A mapping laser sits inside the nose of a round robot vacuum and needs a window that also takes knocks as part of the moving bumper. From the robot's vertical axis and the floor: the laser turns about a point 128 mm ahead, with its infrared beam 67.5 mm high; the bumper's outer face has a radius of about 173 mm; and its notch has a floor at 57 mm and ends that slant outward from 66° either side of straight ahead to 73.5° near the top. Behind the notch's floor stands a 2 mm high ledge of 171.3 mm radius, while a trim covers everything above 80.6 mm. The robot drives at 0.3 m/s into furniture, and 50,000 windows a year are wanted.

The window must pass infrared over a wide arc and survive bumps, so I choose polycarbonate in an infrared-clear dark grade, moulded in a polished tool.

One unbroken band fills the notch, with no post in the beam. At beam height it spans about 225° as seen from the laser, so the window isn't what limits the view within that arc. It is 23.6 mm high and follows the bumper's curve, so it looks like part of it.

Both faces lean 0.6°. The wall is 2.0 mm at the top and 1.5 mm at the foot, which lets the band leave the mould upward without slides. Parting line and gate lie on the top edge, where the trim hides them and no beam crosses.

The foot's inner face matches the ledge, which backs it when furniture pushes from outside. The band stands 0.05 mm clear of the ledge. That is enough for a thin glue line there, where the band can flex to fit, but it wouldn't be at the notch's ends. Round its top the band is about 440 mm long, and a moulding's usual spread of 0.1% either way moves each end by about 0.2 mm; the notch varies as much, so with 0.05 mm a long band wouldn't seat. The band's ends therefore stand about 0.5 mm clear. With the band centred, that leaves 0.1 mm at the tightest and 0.9 mm at the widest, and an elastic, gap-filling black glue without solvent, which could crack polycarbonate, fills it.

The part in CadQuery (millimetres):

```python
"""Lidar band."""

import math
import cadquery as cq

SKIN = 2.0  # the band's wall at its top edge
END_GAP = 0.5  # fore and aft at each end of the band, for the spread of both mouldings; glue fills it
DRAFT = 0.6


def polar(r, bearing):
    return r * math.sin(math.radians(bearing)), r * math.cos(math.radians(bearing))


def lean(height, angle=DRAFT):
    return height * math.tan(math.radians(angle))


SEAM = 78
BUMPER_R = 173.6
BUMPER_KNEE = 29
CAP_TOP = 80.6
TRIM_END = 73.5
BAND_LOW, BAND_LOW_END = 57, 66
FAR = 200


def band_notch(grow=0):
    """The notch in the bumper's top through which the lidar looks."""
    low, high = polar(BUMPER_R, BAND_LOW_END)[1], polar(BUMPER_R, TRIM_END)[1]
    return (
        cq.Workplane("YZ", origin=(0, -grow, 0))
        .moveTo(FAR, BAND_LOW)
        .lineTo(low + 2, BAND_LOW)
        .threePointArc((low + 0.2, BAND_LOW + 0.4), (low - 1.4, BAND_LOW + 1.4))
        .lineTo(high, CAP_TOP - 2)
        .lineTo(high - 0.1, CAP_TOP)
        .lineTo(FAR, CAP_TOP)
        .close()
        .extrude(FAR, both=True)
    )


edge = BUMPER_R - lean(SEAM - BUMPER_KNEE)
slant = lean(CAP_TOP - BAND_LOW)
band = (
    cq.Workplane("XZ")
    .polyline([(edge - SKIN + slant, BAND_LOW), (edge - slant, BAND_LOW), (edge, CAP_TOP), (edge - SKIN, CAP_TOP)])
    .close()
    .revolve(360, (0, 0, 0), (0, 1, 0))
    .intersect(band_notch(-END_GAP))
)

result = band
```
